Needed: 6,000 slim runners a year for the underside of a transformer radiator that travels lying on its long edge. Each one locates six fins and later takes the weld of a stay from the tank.

- Measure length from the first fin's mid-plane and height from the floor.
- Fins at 0, 55, 110, 165, 220 and 275 mm, with rims 2.4 mm thick. The rims' lower edges are 6 mm up, and they stay flat to 19.5 mm.
- The tank wall is at -115 mm. The runner's end must lie within 70 mm of it.
- It carries half of a 74 kg radiator, about 60 N a fin.
- The radiator is slid endways, tank side first.
- The weld must reach the faces of both sheets in a rim.
- No new die is wanted for this part.

With no die wanted, the outline is laser-cut from 8 mm S235 plate, notches and nose together. Set on edge, the plate makes a bar 16 mm high that stays within the rims' flat band.

Six notches open to the top edge, each 2.6 mm wide for a 2.4 mm rim. Their floors are 6 mm up, which is where the fins must rest. The 10 mm of bar beside each rim gives 8 x 10 = 80 mm² of lap on each sheet, so the weld has a face to hold. The steel left under a notch sits on the floor and is only squeezed, by about 60 N.

The bar runs from -60 to 285 mm and ends 55 mm from the tank wall. Its underside rises over the last 55 mm until 7 mm of height is left, like a sledge runner, so it does not dig in when pushed. Corners are rounded 3 mm and the cut edges broken 0.25 mm.

The model, in build123d:

```python
"""Tie bar."""

from build123d import *

FINS = 6
FIN_PITCH = 55
BANK = (FINS - 1) * FIN_PITCH
SHEET = 1.2
NOTCH = 2 * SHEET + 0.2  # for each rim: it sets the pitch and laps the weld
SEAT_Z = 6  # from the bar's underside to the floors of its notches
TIE_END = BANK + 10
TIE_BREAK = 0.25  # the cut edges are brushed
BAR_T = 8
BAR_HEIGHT = 16
BAR_REACH = 60
BAR_TAPER = 55
BAR_TIP = 7
BAR_R = 3
FIN_YS = [i * FIN_PITCH for i in range(FINS)]


def bar_outline():
    """A comb along x, with the first fin at 0; its nose tapers from below."""
    with BuildSketch() as side:
        Polygon((-BAR_REACH, BAR_HEIGHT), (-BAR_REACH, BAR_HEIGHT - BAR_TIP), (BAR_TAPER - BAR_REACH, 0),
                (TIE_END, 0), (TIE_END, BAR_HEIGHT), align=None)
        fillet(side.vertices(), BAR_R)
        with Locations([(at, SEAT_Z) for at in FIN_YS]):
            Rectangle(NOTCH, BAR_HEIGHT, align=(Align.CENTER, Align.MIN), mode=Mode.SUBTRACT)
    return side.sketch


with BuildPart() as bar:
    extrude(bar_outline(), amount=BAR_T)
    chamfer(bar.faces().filter_by(Plane.XY).edges(), TIE_BREAK)

result = bar.part
```
